Design the upper cover of a SCARA forearm, 1,200 a year. Datum: elbow axis, x toward the tool, z 0 at the seam with the lower cover.

- Seam outline: 122 wide at the elbow, 130 at the tool; round tail of radius 61 about x -53, oval nose from x 305 to 379.
- Frame lugs below the seam: Ø3.4 holes at x 52 and 241, y ±52.
- Inside: motors up to z 102 at x 66 and z 88 at x 215, both 40 square; a bracket 48 wide, x -58 to 24, up to z 101.
- Elbow axis: a Ø52 cable seat comes through, up to z 111. The cover must lift off over it and carry none of its load.
- Tool axis, x 300: a Ø41 collar on a Ø16 shaft plunges to z 54. Fingers must not get in beside or under it.
- Panel, 96 x 66, centred at x 130, underside at z 107, M3 at ±42, ±27 from its centre. Equipment below it fills 74 x 57.

Indoors, near motors; it should resist flame.

A free-form hood with bosses, a seat and a guard in one piece calls for injection moulding, and the volume can carry the mould. Flame-retardant ABS with 3 mm walls is enough, since the cover holds only itself and the panel. The side walls have 2° draft, the boss round the tool shaft 1°, and the tube, bosses and ribs inside 0.6 to 1°, so it leaves the mould upward.

The crown stays high over the tall motor and falls toward the nose. A raised deck, 98 x 68 mm, gives the panel a flat seat at z 107, with a 76 x 58 mm opening for its equipment.

The cable seat passes through a hole with 1 mm of room all round, so no load reaches the cover. Round the tool shaft, a boss continues inside as a tube down to z 46, 8 mm below the collar's lowest position. At the boss's top the gap beside the collar is 3 mm, too narrow for a finger. Under a raised collar, though, 15.5 mm stay open round the shaft. A finger fits in there, so that need is missed and the robot's guarding must cover it.

Eight threaded inserts take the M3 screws, four from the frame's lugs and four for the panel, because threads cut in ABS would wear with repeated service.

The part in FreeCAD (millimetres):

```python
"""Upper shell. Heights are above the floor: the seam, the brief's z 0, is at z 298 here. Only the rows and profiles count from the seam."""

import math
import FreeCAD as App
import Part
from FreeCAD import Vector

ARM2 = 300
SEAM_Z, SHELL_WALL, SHELL_DRAFT = 298, 3, 2
TAIL_X, NOSE_X, NOSE_LENGTH, NOSE_FULLNESS = -53, ARM2 + 5, 74, 1.87
UPPER_ROWS = [  # x, half width at the seam, cove (half width, height), shoulder (half width, height), crown, how far the creases have faded
    (TAIL_X, 61, 41, 33, 35, 104, 107, 0), (-20, 61, 41, 38, 35, 107, 109, 0), (35, 61, 41, 46, 36, 106, 109, 0), (100, 62, 42, 51, 37, 101, 105, 0),
    (170, 64, 44, 51, 39, 94, 101, 0), (220, 65, 49, 44, 42, 85, 97, 0), (260, 65, 56, 31, 45, 69, 88, 0), (NOSE_X, 65, 63, 15, 50, 45, 75, 0.15),
    (340, 65, 63, 15, 54, 34, 67, 1), (NOSE_X + NOSE_LENGTH, 65, 62, 18, 52, 35, 58, 1)]
BOSS_R, BOSS_TOP, BOSS_BLEND, BOSS_ROOT = 26.5, 400, 7, 330
GUARD_Z = 344  # the boss goes on inside as a finger guard
DECK_X, DECK, DECK_TOP, DECK_CORNER, DECK_ROOT, DECK_BLEND = 130, (98, 68), 405, 8, 380, 2
DECK_OPENING = (76, 58)
DECK_SCREWS = [(DECK_X + a * 42, b * 27) for a in (-1, 1) for b in (-1, 1)]
GLAND_SEAT_R = 26
GLAND_SEAT_Z = 409
GLAND_SEAT_GAP = 1
SHELL_SCREWS = [(x, side * 52) for x in (52, 241) for side in (-1, 1)]
INSERT_D = 4
INSERT_LONG = 5
INSERT_HOLE_DEEP = 8
INSERT_BOSS_R = 4
SHELL_RIB = 1.8
BRACKET_TOP = 399
UP = Vector(0, 0, 1)


def slope(degrees):
    return math.tan(math.radians(degrees))


def cone(x, z0, r0, z1, r1):
    return Part.makeCone(r0, r1, z1 - z0, Vector(x, 0, z0))


def rounded_rectangle(length, width, corner, z):
    x, y = length / 2 - corner, width / 2 - corner
    centres = [(x, y), (-x, y), (-x, -y), (x, -y)]
    arcs = [Part.makeCircle(corner, Vector(cx, cy, z), UP, 90 * i, 90 * i + 90) for i, (cx, cy) in enumerate(centres)]
    edges = []
    for arc, following in zip(arcs, arcs[1:] + arcs[:1]):
        edges += [arc, Part.makeLine(arc.Vertexes[-1].Point, following.Vertexes[0].Point)]
    return Part.Wire(edges)


def drafted(size, corner, points, z0, z1, draft):
    """Rounded blocks that have this size at z0 and grow toward z1 by the draft."""
    grow = abs(z1 - z0) * slope(draft)
    start = rounded_rectangle(size[0], size[1], corner, z0)
    end = rounded_rectangle(size[0] + 2 * grow, size[1] + 2 * grow, corner + grow, z1)
    block = Part.makeLoft([start, end], True, True)
    return [block.translated(Vector(x, y, 0)) for x, y in points]


def half_section(points):
    """A face through (radius, height) points, to revolve."""
    corners = [Vector(r, 0, z) for r, z in points]
    return Part.Face(Part.makePolygon(corners + corners[:1]))


def row_at(rows, x):
    """The row at x, on smooth curves through the given rows that start level and never overshoot."""
    rates = [[(v - u) / (b[0] - a[0]) for u, v in zip(a, b)] for a, b in zip(rows, rows[1:])]
    leads = [[0] * len(rows[0]), *([2 * p * q / (p + q) if p * q > 0 else 0 for p, q in zip(a, b)] for a, b in zip(rates, rates[1:])), rates[-1]]
    k = max(i for i, row in enumerate(rows[:-1]) if row[0] <= x)
    h = rows[k + 1][0] - rows[k][0]
    t = (x - rows[k][0]) / h
    return [(1 + 2 * t) * (1 - t) ** 2 * a + t * (1 - t) ** 2 * h * p + t * t * (3 - 2 * t) * b + t * t * (t - 1) * h * q
            for a, b, p, q in zip(rows[k], rows[k + 1], leads[k], leads[k + 1])][1:]


def to_oval(y, z, width, high, fullness):
    """The factor that brings a point onto an oval."""
    return (abs(y / width) ** fullness + abs(z / high) ** fullness) ** (-1 / fullness)


def upper_profile(x):
    """Poles from the seam over bulge, cove, flank and shoulder to the crown."""
    width, cove_y, cove_z, edge_y, edge_z, crown, faded = row_at(UPPER_ROWS, x)
    cove, edge, flank = math.acos(cove_y / width), math.asin(edge_z / crown), math.hypot(edge_y - cove_y, edge_z - cove_z)

    def ease(creased, plain):
        return creased + (plain - creased) * faded

    bulge = [(width * math.cos(cove * t), cove_z * math.sin(cove * t) / math.sin(cove)) for t in (0, 0.3, 0.6, 0.87, 1)]
    side = [(cove_y + (edge_y - cove_y) * t, cove_z + (edge_z - cove_z) * t) for t in (ease(5 / flank, 0.25), 0.5, ease(1 - 4 / flank, 0.75), 1)]
    turns = [edge + (math.pi / 2 - edge) * t for t in (ease(0.09, 0.14), 0.3, 0.53, 0.76, 1)]
    roof = [(edge_y * math.cos(a) / math.cos(edge), crown * math.sin(a)) for a in turns]
    return [(y * (k := ease(1, to_oval(y, z, width, crown, NOSE_FULLNESS))), z * k) for y, z in bulge + side + roof]


def hull_section(x, wall):
    """The arch across the forearm at x; with wall, that of the room inside."""
    def poles(x):
        closing = math.sqrt(1 - (max(x - NOSE_X, 0) / NOSE_LENGTH) ** 2)
        points = upper_profile(x)
        points[1] = (points[0][0] - points[1][1] * slope(SHELL_DRAFT), points[1][1])
        return [Vector(x, y * closing, z * closing) for y, z in points]

    here, behind, ahead = poles(x), poles(max(x - 0.01, TAIL_X)), poles(x + 0.01)
    ring = [here[0] * 2 - here[1], *here, Vector(x, -here[-2].y, here[-2].z)]
    across = [(after - point).normalize() + (point - before).normalize() for before, point, after in zip(ring, here, ring[2:])]
    moved = [point + (b - a).cross(way).normalize() * wall for point, a, b, way in zip(here, behind, ahead, across)]
    station = sum(p.x for p in moved) / len(moved) if x > TAIL_X else x
    half = [Vector(station, p.y, SEAM_Z + p.z * (k > 0)) for k, p in enumerate(moved)]
    arch = half + [Vector(station, -p.y, p.z) for p in half[-2::-1]]
    spans = len(arch) - 3
    curve = Part.BSplineCurve()
    curve.buildFromPolesMultsKnots(arch, [4] + [1] * (spans - 1) + [4], [float(k) for k in range(spans + 1)], False, 3)
    return Part.Wire([curve.toShape(), Part.makeLine(arch[-1], arch[0])])


def hull(wall):
    """The forearm above the seam: a loft that closes at the nose, and a half-round tail."""
    stations = [TAIL_X + (NOSE_X - TAIL_X) * k / 22 for k in range(22)] + [NOSE_X + NOSE_LENGTH * math.sin(math.radians(a)) for a in range(0, 89, 11)]
    loft = Part.makeLoft([hull_section(x, wall) for x in stations], True, False, False, 8)
    end = min(loft.Faces, key=lambda f: f.CenterOfMass.x)
    half = end.common(Part.makeBox(2, 100, 200, Vector(TAIL_X - 1, 0, SEAM_Z - 1))).Faces[0]
    body = loft.fuse(half.revolve(Vector(TAIL_X, 0, 0), UP, 180))

    # one flat face closes loft and tail at the seam
    rim = [e for e in body.Edges if abs(e.CenterOfMass.z - SEAM_Z) < 0.01 and abs(e.CenterOfMass.x - TAIL_X) > 1]
    rim.sort(key=lambda e: math.atan2(e.CenterOfMass.y, e.CenterOfMass.x - DECK_X))
    seam = Part.Face(Part.Wire(rim))
    if seam.normalAt(0, 0).z > 0:
        seam.reverse()
    faces = [f for f in body.Faces if abs(f.CenterOfMass.z - SEAM_Z) > 0.01]
    return Part.Solid(Part.Shell(faces + [seam]))


def round_shaft(solid):
    """The edge in which the tool shaft's boss meets the hull."""
    return [e for e in solid.Edges
            if math.hypot(e.CenterOfMass.x - ARM2, e.CenterOfMass.y) < 50 and isinstance(e.Curve, Part.BSplineCurve)]


def round_deck(solid, top):
    """The edges in which the deck's sides meet the hull."""
    return [e for e in solid.Edges
            if abs(e.CenterOfMass.x - DECK_X) < DECK[0] / 2 + 5 and abs(e.CenterOfMass.y) < DECK[1] / 2 + 5
            and e.CenterOfMass.z > DECK_ROOT and all(v.Z < top - 0.5 for v in e.Vertexes)]


def upper_body(wall):
    """The upper shell's outside; with wall, the room in it."""
    boss = cone(ARM2, BOSS_ROOT, BOSS_R - wall + (BOSS_TOP - BOSS_ROOT) * slope(1), BOSS_TOP, BOSS_R - wall)
    body = hull(wall).fuse(boss).Solids[0]
    body = body.makeFillet(BOSS_BLEND + wall, round_shaft(body))
    top = DECK_TOP - wall + DECK_BLEND
    deck = drafted((DECK[0] - 2 * wall, DECK[1] - 2 * wall), DECK_CORNER - wall, [(DECK_X, 0)], top, DECK_ROOT, SHELL_DRAFT)
    body = body.fuse(deck[0]).Solids[0]
    body = body.makeFillet(DECK_BLEND, round_deck(body, top))
    length, width = DECK[0] + 4 * DECK_BLEND, DECK[1] + 4 * DECK_BLEND
    return body.cut(Part.makeBox(length, width, 2 * DECK_BLEND, Vector(DECK_X - length / 2, -width / 2, DECK_TOP - wall)))


def upper_room():
    room = upper_body(SHELL_WALL)
    guard = BOSS_R - SHELL_WALL + (BOSS_TOP - GUARD_Z) * slope(1)
    room = room.cut(cone(ARM2, GUARD_Z, guard + 1.5, BOSS_TOP, guard + 2.1))
    room = room.fuse(cone(ARM2, GUARD_Z, guard, BOSS_TOP, BOSS_R - SHELL_WALL))
    hole, top = INSERT_D / 2, SEAM_Z + 48
    boss = half_section([(hole, SEAM_Z), (INSERT_BOSS_R, SEAM_Z), (INSERT_BOSS_R + 0.5, top), (hole - 0.5, top), (hole, SEAM_Z + INSERT_LONG)])
    boss = boss.revolve(Vector(0, 0, 0), UP, 360)
    room = room.cut([boss.translated(Vector(x, y, 0)) for x, y in SHELL_SCREWS])
    room = room.cut(drafted((SHELL_RIB, 12), 0.5, [(x, y + math.copysign(9, y)) for x, y in SHELL_SCREWS], SEAM_Z + 1, top, 0.6))
    boss_z = DECK_TOP - INSERT_HOLE_DEEP - 2
    return room.cut(drafted((9, 9), 4, [(x + math.copysign(0.7, x - DECK_X), y + math.copysign(0.7, y)) for x, y in DECK_SCREWS], boss_z, DECK_TOP, 1))


def upper_openings():
    openings = drafted(DECK_OPENING, DECK_CORNER, [(DECK_X, 0)], DECK_TOP - SHELL_WALL - 1, DECK_TOP + 1, 3)
    openings.append(cone(0, BRACKET_TOP - 1, GLAND_SEAT_R + GLAND_SEAT_GAP - 0.3, GLAND_SEAT_Z + 1, GLAND_SEAT_R + GLAND_SEAT_GAP + 0.2))  # the cable seat's hole: the shell lifts off over the seat
    for x, y in DECK_SCREWS:
        openings.append(Part.makeCylinder(INSERT_D / 2, INSERT_HOLE_DEEP + 1, Vector(x, y, DECK_TOP - INSERT_HOLE_DEEP)))
    return openings


shell = upper_body(0)
shell = shell.cut(upper_room())
shell = shell.cut(upper_openings())

result = shell
Part.show(result)
```
